- Task: hold one end of an open timing belt in a carriage, without holes in the belt.
- Belt: HTD 5M, 20 mm wide, teeth downward. A pad with two screws presses on its back.
- Holder: a clamp body 30 mm long, with a T-slot along the belt. The slot is 20.6 wide over a 14 mm neck. Its lips are 1.5 mm thick.
- Datum: the top of the lips. The belt's land, between its teeth, must lie 3.87 mm above it.
- Fitting: the part is lifted in from the slot's end, then lowered onto the lips. No screw may be needed.
- Load: 200 N along the belt, pulsing.
- Room: 38 mm along the belt; nothing lower than the lips' underside.
- Quantity: 1,200 a year.

Everything this part does lies in one section, seen from the belt's side: teeth above, hooks below. That makes it an extrusion in 6063, sawn into 20 mm lengths. About 28 m of bar a year covers the need, and no groove has to be milled.

Seven HTD grooves make it 35 mm long and share the pull at about 29 N a tooth. They are 2.16 mm deep and leave 1.7 mm of metal below.

The underside is recessed over 30.5 mm, which leaves a rib at each end, 2.25 mm long and 1.5 mm deep. The ribs drop over the ends of the lips with 0.5 mm of play in all, and take the pull without a screw. Only the 3 mm of jaw on each side of the neck bears. Less the 0.4 mm edge radius, that is 6 × 1.1 mm, or 30 MPa at 200 N, which 6063-T6 carries easily.

The model, in build123d:

```python
"""Clamp jaw. x across the belt, y along it from the carriage's middle, z up from the underside of the profile that the carriage runs on; the top of the lips is at z = 35.5. It lies on the lips of the clamp's T-slot; the ribs at its ends hook over them and take the belt's pull."""

import math
from build123d import *

AXLE_Z = 28
PROFILE_R = 0.4
BELT_W = 20
BELT_PITCH = 5
BELT_CORD = 0.57
TEETH = 15
LEAD = TEETH * BELT_PITCH
PITCH_R = LEAD / (2 * math.pi)
PULLEY_R = PITCH_R - BELT_CORD
GROOVE_DEPTH, GROOVE_D, GROOVE_TIP_R = 2.16, 3.12, 0.48     # HTD 5M
JAW_FLANK = 7
BELT_LAND_Z = AXLE_Z + PULLEY_R
CARRIAGE_Z = (30, 59)
STRIP_SEAT = 3
BELT_END_X, JAW_TEETH = 10, 7
JAW_L = JAW_TEETH * BELT_PITCH
JAW_X, JAW_Z, JAW_PLAY = BELT_END_X + JAW_L / 2, 35.5, 0.25             # its middle and its underside
CLAMP_L = 30
CLAMP_Z = (34, CARRIAGE_Z[1] - STRIP_SEAT - 0.2)
CUT = Mode.SUBTRACT


def groove(flank):
    """The room for one HTD tooth, open toward +x; the origin is the centre of its round bottom."""
    slope, r = math.radians(flank), GROOVE_D / 2
    foot = Vector(-r * math.sin(slope), r * math.cos(slope))
    mouth = foot + Vector(math.cos(slope), math.sin(slope)) * r
    with BuildSketch() as room:
        with BuildLine():
            sides = Polyline(foot, mouth, (mouth.X, -mouth.Y), (foot.X, -foot.Y))
            ThreePointArc(sides @ 1, (-r, 0), sides @ 0)
        make_face()
    return room.sketch


def jaw_section():
    """HTD 5M clamping bar; x along the belt from the carriage's middle, y up."""
    room = groove(JAW_FLANK)
    with BuildSketch() as section:
        with Locations((JAW_X, CLAMP_Z[0])):
            Rectangle(JAW_L, BELT_LAND_Z - CLAMP_Z[0], align=(Align.CENTER, Align.MIN))
            Rectangle(CLAMP_L + 2 * JAW_PLAY, JAW_Z - CLAMP_Z[0], align=(Align.CENTER, Align.MIN), mode=CUT)
        with Locations([(BELT_END_X + (k + 0.5) * BELT_PITCH, BELT_LAND_Z - GROOVE_DEPTH + GROOVE_D / 2) for k in range(JAW_TEETH)]):
            add(room, rotation=90, mode=CUT)
        fillet(section.vertices().group_by(Axis.Y)[-1].sort_by(Axis.X)[1:-1], GROOVE_TIP_R)
        fillet(section.vertices().group_by(Axis.Y)[0], PROFILE_R)
    return section.sketch


with BuildPart() as jaw:
    extrude(Plane.YZ * jaw_section(), BELT_W / 2, both=True)

result = jaw.part
```
